Operators use five push buttons, a key switch and a service socket low in the nose of a mobile robot, and this strip carries them. It goes behind an opening in a 4 mm ABS shell that is curved to a radius of 746 mm inside and leans back 3 degrees; the opening runs up from the shell's lower edge, 33 mm high, 338 wide at the bottom and 288 at the top. From its middle, counted toward the robot's right, the buttons sit at -68, -43, -18, 7 and 32 mm, the key switch at 72 and the socket at 108, all 17 mm above the shell's edge. All have 19 mm threads and 24 mm ring nuts. Nothing may hang below the shell, and lamps begin 200 mm either side. Two hundred are needed yearly.

A flat strip would gap behind a curved shell: over 338 mm the curve is about 19 mm deep. So the strip has to follow the 746 mm radius. At 200 a year I don't want a mould for it; ABS sheet of 3 mm is routed, since a laser would melt its edges and make poisonous fumes, and bent hot over a simple form. It is the kind of plastic that bonds well to a shell, and the ring nuts clamp 3 mm firmly.

The strip is 356 long, and 35.8 high in the middle and 34.7 at the ends. It starts at the shell's lower edge. It laps 3 mm behind the opening's top, or 2.2 at the top corners, and at least 7 behind its sides, where it is glued. The strip leans back with the shell, so a straight lower edge would sink toward the ends and hang 1.2 mm below the shell there. It is routed as a shallow arc instead, which takes 0.2 mm off a 36 mm strip in the middle and 1.3 at the ends, so nothing hangs below the shell. The seven holes are 19.3 mm, set square to the curve at each place, so every button sits flat. At a pitch of 25 the 24 mm nuts just clear each other.

CAD program (CadQuery, mm):

```python
"""Button panel. A strip bent hot to the nose and bonded behind the shell's low opening.

The origin is the middle of the outer face, 18 above the shell's lower edge; y points up and z outward.
x points to the robot's left, so a place that the brief gives as +72 lies at x = -72.
SHELL_FOOT and BUTTON_Z are heights above the floor.
"""

import math
import cadquery as cq

BOND = 0.1  # glue line
SHELL_ROWS = [(38, 452, 750, 150, 332), (76, 450, 750, 150, 328), (86, 445, 800, 147, 327), (178, 428, 900, 140, 317)]
SHELL_FOOT = SHELL_ROWS[0][0]
WALL = 4
PANEL_W, PANEL_H, PANEL_T = 356, 36, 3
EDGE_CUT = (0.2, 1.3)  # off the lower edge, in the middle and at the ends: a straight one would hang below the shell
BUTTON_Y = (-68, -43, -18, 7, 32)
SOCKET_Y = (72, 108)
BUTTON_Z = 55
BUTTON_D = 19

PANEL_R = SHELL_ROWS[0][2] - WALL - BOND


def on_panel(y):
    """A place on the button panel's outer face, in the panel's coordinates."""
    rise = math.sqrt(PANEL_R**2 - y**2)
    return cq.Plane(
        origin=(-y, BUTTON_Z - SHELL_FOOT - PANEL_H / 2, rise - PANEL_R),
        xDir=(0, 1, 0),
        normal=(-y, 0, rise),
    )


half = PANEL_W / 2 / PANEL_R
inner_r = PANEL_R - PANEL_T
outer_x, outer_z = PANEL_R * math.sin(half), PANEL_R * math.cos(half) - PANEL_R
inner_x, inner_z = inner_r * math.sin(half), inner_r * math.cos(half) - PANEL_R

panel = (
    cq.Workplane("XZ")
    .moveTo(-outer_x, outer_z)
    .threePointArc((0, 0), (outer_x, outer_z))
    .lineTo(inner_x, inner_z)
    .threePointArc((0, -PANEL_T), (-inner_x, inner_z))
    .close()
    .extrude(PANEL_H / 2, both=True)
)

middle, ends = (cut - PANEL_H / 2 for cut in EDGE_CUT)
waste = (
    cq.Workplane("XY")
    .moveTo(PANEL_W / 2, ends)
    .threePointArc((0, middle), (-PANEL_W / 2, ends))
    .lineTo(-PANEL_W / 2, -PANEL_H)
    .lineTo(PANEL_W / 2, -PANEL_H)
    .close()
    .extrude(PANEL_H, both=True)
)
panel = panel.cut(waste)

for y in BUTTON_Y + SOCKET_Y:
    cutter = cq.Workplane(on_panel(y)).workplane(offset=1).circle((BUTTON_D + 0.3) / 2).extrude(-(PANEL_T + 2))
    panel = panel.cut(cutter)

result = panel
```
